- Front half of a child's remote control. Datum: x from the centreline, y up from the face plate's lowest tips (this part's own lower corners lie at y 2.1), z from the back.
- Meets the back half at z 11; a face plate lies on it at z 27. The plate's 5 mm bosses pass through at (±46.5, 17) and (±43.3, 54.5).
- Two levers pivot across the handset at (±28.4, 43.6, 24) on 3 mm trunnions and go in from the front. Measured outward from each lever's middle, the trunnions end at −7.2 and 11.1 mm; drum, spring and a tongue of the plate fill −5.9 to 9.6.
- Each lever's spring has two legs, 3.7 mm apart inside, reaching 7.1 mm behind the pivot. Their last 1.5 mm need a fixed anchor.
- Circuit board: front at z 16.2, held at (±15.5, 43.6) by 2.3 mm screws.
- Oval buttons, 11.8 × 7.6 mm, leave the top edge at x ±24, z 11. A lamp stands at (0, 29).
- A thumb pushes a lever, or a button, with 50 N. The buttons stop on switches behind the board, so the board takes their push. 200,000 a year.

The levers push on this part directly, so their bearings belong to the housing itself. Each lever gets two cheeks, 1.3 and 1.5 mm thick, hanging from the 1.5 mm front wall. Their 3.2 mm seats open toward the front, so levers drop in after the board is screwed down, and the face plate closes them. A straight push of 50 N puts 31 N on the nearer cheek. Under the seat, 31 × 3.2 / 8 on 0.78 mm³ is 16 MPa, fine for ABS.

A post 3.7 mm wide, 5.6 to 6.8 mm behind the pivot, anchors the spring's legs. The opening over each lever is 15.5 × 18.2 mm. Mould blades reach through it to form seats and post, so no slides are needed there.

Two 5 mm bosses carry the board. Alone, they are too weak for the buttons. A push of 50 N at x 24 puts 50 × 39.5 / 31 = 64 N across the nearer boss, 9.3 mm from its root. The push acts at z 11, 5.2 mm behind the boss's end, so it also tips the board, and the nearer boss may have to resist all of that. At the root, 64 × 9.3 + 50 × 5.2 on 13.6 mm³ is then 63 MPa, well past where ABS yields, and the 1.5 mm wall round the root is weaker still. So a 1.3 mm rib runs through each boss, from y 12 up to the top wall, and makes a beam of the front wall. The 855 N mm split at the boss, and the longer side, 34 of 57 mm, takes 510. Rib and wall together have 23 mm³, which makes 22 MPa. The rib stops 2 mm short of the board, whose designer is asked to put nothing taller than 1.8 mm under it. On the boss's bare end, 64 × 2 + 50 × 5.2 on 12.3 mm³ is 32 MPa, still below the 40 or so at which ABS yields. Tipping pulls the nearer screw with 260 / 2.5 = 104 N, only 3 MPa round 4.6 mm of thread, so two screws are enough. Where the plate doesn't cover them, the ribs may show as faint sink lines. Holes of 5.4 mm pass the plate's bosses. The seam cuts the button holes in half, so the buttons are laid in. Nine ribs on each flank give small hands a grip.

CAD program (CadQuery, mm):

```python
"""Handset front."""

import math
import cadquery as cq

WALL = 1.5
RIB = 1.3
DRAFT = 1.0
RIB_DRAFT = 0.6
PLAY = 0.2
BOSS_D = 5.0
PILOT_D = 1.8
BOARD_T = 1.2
CASE = [(33.3, 7.8), (48.8, 2.1), (58.6, 20.2), (54, 54.4), (42.2, 68.3)]
CASE_BEVELS = [2.5, 2.5, 3.5, 4.0, 0.8]  # of each edge in turn
SEAM_Z, CASE_Z, CASE_TOP, BEVEL_H = 11, 27, CASE[-1][1], 3.5
TOP_RECESS = (11.5, 0.5)  # across the top edge, between the buttons: half width, depth
GRIP_RIBS, GRIP_PITCH, GRIP_FROM, GRIP_D = 9, 2.9, 6, 2.4
CHEVRON_STEP = [(0, 63), (15.5, 68.8)]
WING_CENTRE, WING_R, WING_SLOPE, WING_SPAN = (-3.7, 22.2), 60, 22, (15, 54)  # an upper wing falls away outside this arc, between these angles
LEVER_X = 28.4
LEVER_Y = 43.6
LEVER_Z = 24
LEVERS = [(LEVER_X, LEVER_Y), (-LEVER_X, LEVER_Y)]
DRUM_R, DRUM_W, TRUNNION_D = 7.7, 11.2, 3
SPRING_D = 0.5
SPRING_R = 2.1
COIL_X = (DRUM_W / 2, DRUM_W / 2 + 2.7)  # the spring's coil lies between the drum and a tongue of the face
CRADLE_X = (-DRUM_W / 2 - 0.3, COIL_X[1] + RIB)  # inner faces of a lever's two cheeks
POST_X = COIL_X[0] - 1.8  # the post reaches past both of the spring's legs wherever the coil floats
POST_Z = (-6.8, -5.6)
SPRING_TAB = SPRING_R - SPRING_D / 2
BUTTON_X = 24
BUTTON = (11.8, 7.6)
LED_Y = 29
LED_D = 3
TX_Z = 15
TX_SCREWS = [(15.5, LEVER_Y), (-15.5, LEVER_Y)]
BOARD_RIB_FOOT, BOARD_RIB_GAP = 12, 2  # where the rib through each of the board's bosses begins, and its room over the board
CASE_SCREWS = [(sx * x, y) for x, y in ((46.5, 17), (43.3, 54.5)) for sx in (1, -1)]


def both_sides(half):
    """A closed outline from its half at x >= 0."""
    return [*half, *((-x, y) for x, y in reversed(half) if x)]


def inset(points, by):
    """An anticlockwise outline with its edges moved inward: by one distance, or by one for each edge."""
    count, moved = len(points), []
    by = by if isinstance(by, list) else [by] * count
    up = cq.Vector(0, 0, 1)
    for k, corner in enumerate(points):
        here = cq.Vector(*corner)
        a = up.cross(here - cq.Vector(*points[k - 1])).normalized()
        b = up.cross(cq.Vector(*points[(k + 1) % count]) - here).normalized()
        turn = a.cross(b).z
        moved.append((
            here.x + (by[k - 1] * b.y - by[k] * a.y) / turn,
            here.y + (by[k] * a.x - by[k - 1] * b.x) / turn,
        ))
    return moved


def lean(height, draft=DRAFT):
    return abs(height) * math.tan(math.radians(draft))


def block(x0, x1, y0, y1, z0, z1, draft=RIB_DRAFT):
    """A rectangle at z0, drawn to z1 and narrowing on the way."""
    base = cq.Plane(((x0 + x1) / 2, (y0 + y1) / 2, z0), (1, 0, 0), (0, 0, z1 - z0))
    return cq.Workplane(base).rect(x1 - x0, y1 - y0).extrude(abs(z1 - z0), taper=draft)


def posts(places, d, z0, z1, draft=RIB_DRAFT):
    """Round bosses or holes, d across at z1 and wider toward z0."""
    pin = cq.Solid.makeCone(
        d / 2 + lean(z1 - z0, draft), d / 2, abs(z1 - z0), cq.Vector(0, 0, z0), cq.Vector(0, 0, z1 - z0)
    )
    return cq.Workplane().pushPoints(places).eachpoint(lambda at: pin.moved(at))


def pilots(places, mouth, end):
    """Holes for thread-forming screws, PILOT_D across at half their depth."""
    return posts(places, PILOT_D - lean(end - mouth, RIB_DRAFT), mouth, end)


def u_seat(d, x0, x1, y, z, mouth):
    """A round seat along x at (y, z), open toward the height mouth."""
    flare = d / 2 + lean(mouth - z)
    return (
        cq.Workplane("YZ", origin=(x0, y, z))
        .moveTo(-d / 2, 0)
        .threePointArc((0, -d / 2), (d / 2, 0))
        .lineTo(flare, mouth - z)
        .lineTo(-flare, mouth - z)
        .close()
        .extrude(x1 - x0)
    )


def wing_bevel(z):
    """What lies above the cone along which the right upper wing falls away from the height z."""
    start, end = WING_SPAN
    return (
        cq.Workplane("XZ")
        .polyline([
            (WING_R - 10, z + lean(10, WING_SLOPE)),
            (WING_R + 15, z - lean(15, WING_SLOPE)),
            (WING_R + 15, z + 10),
            (WING_R - 10, z + 10),
        ])
        .close()
        .revolve(end - start, (0, 0, 0), (0, 1, 0))
        .rotate((0, 0, 0), (0, 0, 1), start)
        .translate((*WING_CENTRE, 0))
    )


def case_half(depth):
    """The front half of the housing from the seam to its face, with bevelled edges; or, with depth, the room in it."""
    top = CASE_Z - depth
    knee = CASE_Z - (BEVEL_H + 0.4 * depth)
    bevels = [*CASE_BEVELS, *CASE_BEVELS[-2::-1], CASE_BEVELS[0]]
    rim = inset(both_sides(CASE), depth)
    shoulder = inset(rim, lean(knee - SEAM_Z))
    crown = inset(shoulder, [b * (top - knee) / BEVEL_H for b in bevels])
    half = (
        cq.Workplane(origin=(0, 0, SEAM_Z))
        .polyline(rim).close()
        .workplane(offset=knee - SEAM_Z)
        .polyline(shoulder).close()
        .workplane(offset=top - knee)
        .polyline(crown).close()
        .loft(ruled=True)
    )
    bevel = wing_bevel(CASE_Z - 0.2 - depth)
    return half.cut(bevel).cut(bevel.mirror("YZ"))


def top_recess():
    """The recess in the top edge, widening from the seam to the face."""
    half_width, deep = TOP_RECESS
    wider = lean(CASE_Z - SEAM_Z)
    return block(
        -half_width - wider, half_width + wider,
        CASE_TOP - deep - wider, CASE_TOP + 1 + wider,
        CASE_Z, SEAM_Z, DRAFT,
    )


def grip_ribs(z):
    foot, head = cq.Vector(*CASE[2]), cq.Vector(*CASE[3])
    along = (head - foot).normalized()
    inward = cq.Vector(0, 0, 1).cross(along)
    places = [foot + along * (GRIP_FROM + k * GRIP_PITCH) + inward * 0.35 for k in range(GRIP_RIBS)]
    return posts([(side * p.x, p.y) for p in places for side in (1, -1)], GRIP_D - 2 * lean(z - SEAM_Z), SEAM_Z, z, DRAFT)


def at_lever(part, x, y):
    """A part at a lever's place; the left one is turned round, so that both springs lie outward."""
    return part.rotate((0, 0, 0), (0, 0, 1), 0 if x > 0 else 180).translate((x, y, 0))


near, far = CRADLE_X

# two cheeks for the trunnions, and the post that the spring straddles
foot, top = (LEVER_Z + z for z in POST_Z)
spring_post = (
    cq.Workplane("YZ", origin=(POST_X, 0, 0))
    .polyline(both_sides([(SPRING_TAB, foot), (SPRING_TAB, top - 0.4), (SPRING_TAB - 0.4, top)]))
    .close()
    .extrude(far + 0.6 - POST_X)
)
cradle = (
    block(near - RIB, near, -4, 4, CASE_Z - WALL, LEVER_Z - 3.5)
    .union(block(far, far + RIB + 0.2, -4, 4, CASE_Z - WALL, foot))
    .union(spring_post)
)

opening = block(near, far, -DRUM_R - 1.4, DRUM_R + 1.4, CASE_Z - WALL, CASE_Z, draft=0).union(
    u_seat(TRUNNION_D + PLAY, near - RIB - 0.2, far + RIB + 0.4, 0, LEVER_Z, CASE_Z)
)

front = (
    case_half(0)
    .cut(top_recess())
    .union(grip_ribs(CASE_Z - BEVEL_H))
    .cut(case_half(WALL))
    .cut(cq.Workplane(origin=(0, 0, CASE_Z)).polyline(both_sides(CHEVRON_STEP)).close().extrude(-0.4))
)
for x, y in LEVERS:
    front = front.union(at_lever(cradle, x, y))
for x, y in LEVERS:
    front = front.cut(at_lever(opening, x, y))

front = front.union(posts(TX_SCREWS, BOSS_D, CASE_Z - WALL, TX_Z + BOARD_T))
for x, _ in TX_SCREWS:  # these ribs make a beam of the front wall, against a push on the buttons
    front = front.union(
        block(x - RIB / 2, x + RIB / 2, BOARD_RIB_FOOT, CASE_TOP - 1, CASE_Z - WALL, TX_Z + BOARD_T + BOARD_RIB_GAP)
    )
front = front.cut(pilots(TX_SCREWS, TX_Z + BOARD_T, CASE_Z - WALL))

screw_holes = cq.Workplane(origin=(0, 0, CASE_Z)).pushPoints(CASE_SCREWS).circle((BOSS_D + 0.4) / 2).extrude(-3.5)
led_hole = cq.Workplane(origin=(0, LED_Y, CASE_Z)).circle((LED_D + 1.2) / 2).extrude(-WALL)
button_holes = (
    cq.Workplane("XZ", origin=(0, CASE_TOP + 1, SEAM_Z))
    .pushPoints([(BUTTON_X, 0), (-BUTTON_X, 0)])
    .ellipse(BUTTON[0] / 2 + PLAY, BUTTON[1] / 2 + PLAY)
    .extrude(WALL + 1.5)
)
front = front.cut(screw_holes).cut(led_hole).cut(button_holes)

result = front
```
